A wet boot presses this foot pad to unlock a tilting boat motor, sometimes with a 400 N stamp. It sits on a steel lever 3.04 mm thick, whose straight top edge is 29 mm long; measured from that edge's rear end, a 4.3 mm cross hole lies 14 mm ahead and 9 mm below, and beyond the front end the lever carries on 4.6 mm lower. Each motor has two, which makes 6,000 a year, used outdoors in sun and brackish spray.

The pad needs grip, a broad face and a firm hold on a thin plate. Moulded PA6-GF30 gives all three in one piece that cannot rust.

The pad is 46 x 44 mm over its skirt. Its face is 3 mm thick, and the underside rests on the lever's edge, so a stamp goes straight into the steel and not through the screw. Two cheeks reach 14 mm down beside the lever. The slot between them is 3.5 mm at its mouth and about 3.3 at its root, which guides the 3.04 plate and stops the pad from rocking. An M4 screw crosses them through a 4.2 mm hole, drilled after moulding to save a slide.

A skirt stiffens the rim. It ends 4 mm below the underside, which clears the lever's lower front part by 0.6. Five ribs, 1.2 mm high, run across the face for grip.

The part in build123d (millimetres):

```python
"""Pedal tread. The origin is the middle of the face, below the grip ribs, with x forward and z up; the rear end of the lever's top edge lies at x = -12, z = -3."""

import math
from build123d import *

SIDES = (-1, 1)
CUT = Mode.SUBTRACT
TREAD_SIZE = (46, 44)


def outline(corners, inset=0.0):
    """A closed wire through corners (x, y, radius), given anticlockwise, moved inward by inset."""
    points, arcs = [Vector(*c[:2]) for c in corners], []
    for k, p in enumerate(points):
        u, v = (p - points[k - 1]).normalized(), (points[(k + 1) % len(points)] - p).normalized()
        half = math.atan2(u.cross(v).Z, u.dot(v)) / 2
        inward, way = Vector(-u.Y - v.Y, u.X + v.X).normalized(), math.copysign(1, half)
        r = max(corners[k][2] - way * inset, 0.5) if len(corners[k]) > 2 and corners[k][2] else 0
        p, reach = p + inward * (inset / math.cos(half)), r * math.tan(abs(half))
        arcs.append((p - u * reach, p + inward * (way * r * (1 / math.cos(half) - 1)), p + v * reach))
    edges = []
    for (a, middle, b), after in zip(arcs, arcs[1:] + arcs[:1]):
        edges += [Edge.make_three_point_arc(a, middle, b)] * ((b - a).length > 1e-6) if a != b else []
        edges += [Edge.make_line(b, after[0])] if (after[0] - b).length > 1e-6 else []
    return Wire(edges)


def oblong(x0, x1, y0, y1, r=0):
    return [(x0, y0, r), (x1, y0, r), (x1, y1, r), (x0, y1, r)]


def prism(corners, z0, z1, draft=0.0, inset=0.0, at=Plane.XY):
    """The outline from z0 to z1, narrowing by draft degrees on the way."""
    first = at.offset(z0) * outline(corners, inset)
    if not draft:
        return Solid.extrude(Face(first), at.z_dir * (z1 - z0))
    return Solid.make_loft([first, at.offset(z1) * outline(corners, inset + abs(z1 - z0) * math.tan(math.radians(draft)))], ruled=True)


def peg(d, a, b, draft=0.0):
    """A round boss or hole from a, where it is d across, to b, narrowing by draft degrees on the way."""
    way = Vector(b) - Vector(a)
    if not draft:
        return Solid.make_cylinder(d / 2, way.length, Plane(a, z_dir=way))
    return Solid.make_cone(d / 2, d / 2 - way.length * math.tan(math.radians(draft)), way.length, Plane(a, z_dir=way))


def across(d, at, y0, y1, draft=0.0):
    return peg(d, (at[0], y0, at[1]), (at[0], y1, at[1]), draft)


def rib(a, b, thick, z0, z1, draft=0.5, at=Plane.XY):
    """A rib from a to b in plan, thick at its free edge z0 and growing toward its root z1."""
    way = Vector(*b) - Vector(*a)
    return prism(oblong(0, way.length, -thick / 2, thick / 2), z0, z1, -draft, at=Plane(at.from_local_coords((*a, 0)), x_dir=at.x_dir * way.X + at.y_dir * way.Y, z_dir=at.z_dir))


TREAD_BOLT, TREAD_SKIRT = (2, -12), 7


def pedal_tread_moulding():
    long, wide = TREAD_SIZE
    plan = oblong(-long / 2, long / 2, -wide / 2, wide / 2, 9)
    with BuildPart() as part:
        add(prism(plan, -TREAD_SKIRT, 0, 5))
        fillet(part.faces().sort_by(Axis.Z)[-1].edges(), 3)
        add(prism(plan, -TREAD_SKIRT, -3, 5, inset=2.8), mode=CUT)
        add([rib((x, -14), (x, 14), 2, 1.2, 0, 10) for x in range(-14, 15, 7)])  # grip ribs
        add([rib((-13, s * 3.05), (15, s * 3.05), 2.6, -17, -3) for s in SIDES])  # cheeks for the arm
    return part.part


with BuildPart() as part:
    add(pedal_tread_moulding())
    add(across(4.2, TREAD_BOLT, -5, 5), mode=CUT)

result = part.part
```
